A floor robot's side brush hangs from this vertical shaft, which turns at 125 rpm with about 4 N·mm. It runs in a plastic tower whose bore is 6.25 mm at z 49.5 and widens downwards by 0.6° a side to a flat roof at z 19 (z from the floor). On top sits a band pulley with a bore of 6.1 mm, flattened to 4.7, at z 49.7, which narrows by 0.6° a side to 6 mm, flattened to 4.6, at its end at z 54.5; it is held by a 2 × 6 mm screw from above with its head at z 56. Below, the brush has a square socket from z 16.7, where it is 5.36 mm wide, to a ledge at z 6.6, where it is 5.15; there is open room under the ledge. Owners pull the brush off and push it on by hand. 400,000 a year, for two in each robot.

One acetal moulding serves as bearing, drive and snap, so nothing but the brush has to be joined to the shaft below the pulley.

- The journal is 6 mm at the tower's top and widens by the same 0.6°, so the play stays at 0.25 mm all the way down. A 10 mm flange under the roof takes the lift. It has 0.2 mm of room there, and the pulley has 0.2 mm above the tower, so the end play is 0.4 mm in all.
- Two flats, 4.6 mm apart, take the pulley's torque. The screw only holds the pulley down.
- The lower end is a 5 mm square post, split by a 1.8 mm slot. Each leg bends about 0.4 mm over 10 mm to pass the socket, a strain of 3 × 1.6 × 0.4 / (2 × 10²) = 1%, and its barb then clicks under the ledge.
- Between the journals the shaft is cored from both sides, which keeps the thick section from sinking.

It is moulded lying down, so that the slot, flats and barbs all draw, and a core pin forms the screw hole.

CAD program (CadQuery, mm):

```python
"""Brush shaft."""

from math import radians, tan
import cadquery as cq

PIN_DRAFT = 0.6
THIN = 1.5  # the pulley's wall between the shaft's top and the screw's head
END_PLAY = 0.2
SMALL_PILOT = 1.6
BRUSH_ROOF_Z = 19
BRUSH_TOWER_Z = 49.5
BRUSH_SHAFT_D, BRUSH_FLATS, POST, POST_CATCH_Z, POST_ROOT_Z = 6, 4.6, 5, 6.6, 16.8
PULLEY_TOP_Z = 56


def lean(high, draft):
    return high * tan(radians(draft))


def turned(*corners):
    """A section of (r, z) corners revolved about z."""
    return cq.Workplane("XZ").polyline(corners).close().revolve(360, (0, 0, 0), (0, 1, 0))


SHAFT_HOLE_Z, SHAFT_FLATS_Z, SHAFT_TOP_Z = BRUSH_TOWER_Z - 4, BRUSH_TOWER_Z + END_PLAY, PULLEY_TOP_Z - THIN

radius = lambda z: BRUSH_SHAFT_D / 2 + lean(BRUSH_TOWER_Z - z, 0.6)
flange_z, tip_z = BRUSH_ROOF_Z - END_PLAY, POST_CATCH_Z - 2.6

shaft = turned((0, POST_ROOT_Z), (POST / 2 + 1, POST_ROOT_Z), (POST, POST_ROOT_Z + 0.15), (POST, flange_z - 0.1),
               (radius(flange_z), flange_z), (radius(SHAFT_TOP_Z), SHAFT_TOP_Z), (0, SHAFT_TOP_Z))

# Two flats take the pulley's torque, so that its screw carries none
flats = (
    cq.Workplane("XY", origin=(0, 0, SHAFT_FLATS_Z))
    .pushPoints([(0, side * (BRUSH_FLATS / 2 + 1.5)) for side in (-1, 1)])
    .rect(2 * POST, 3)
    .extrude(SHAFT_TOP_Z - SHAFT_FLATS_Z)
)
shaft = shaft.cut(flats)

# Split square post whose barbs click under the brush
barb = [(POST / 2, POST_ROOT_Z), (POST / 2, POST_CATCH_Z + 0.25), (POST / 2 + 0.45, POST_CATCH_Z - 0.3),
        (POST / 2 + 0.45, POST_CATCH_Z - 0.8), (POST / 2 - 0.4, tip_z)]
post = (
    cq.Workplane("XZ")
    .polyline(barb + [(-x, z) for x, z in reversed(barb)])
    .close()
    .extrude(POST / 2, both=True)
)
split = (
    cq.Workplane("XY", origin=(0, 0, tip_z))
    .box(2 * 0.9, POST + 1, POST_ROOT_Z - 0.3 - tip_z, centered=(True, True, False))
    .edges("|Y and >Z")
    .fillet(0.8)
)
shaft = shaft.union(post).cut(split)

# Cored from both sides between the journals
core_y = BRUSH_SHAFT_D / 2 + 0.5
core = (
    cq.Workplane("XZ", origin=(0, core_y, BRUSH_ROOF_Z + 13))
    .placeSketch(cq.Sketch().rect(2 * 1.7, 23).vertices().fillet(1.2))
    .extrude(core_y - 0.8, taper=2)
)
shaft = shaft.cut(core).cut(core.mirror("XZ"))

pilot = turned((0, SHAFT_TOP_Z), (SMALL_PILOT / 2, SHAFT_TOP_Z),
               (SMALL_PILOT / 2 - lean(SHAFT_TOP_Z - SHAFT_HOLE_Z, PIN_DRAFT), SHAFT_HOLE_Z), (0, SHAFT_HOLE_Z))
result = shaft.cut(pilot)
```
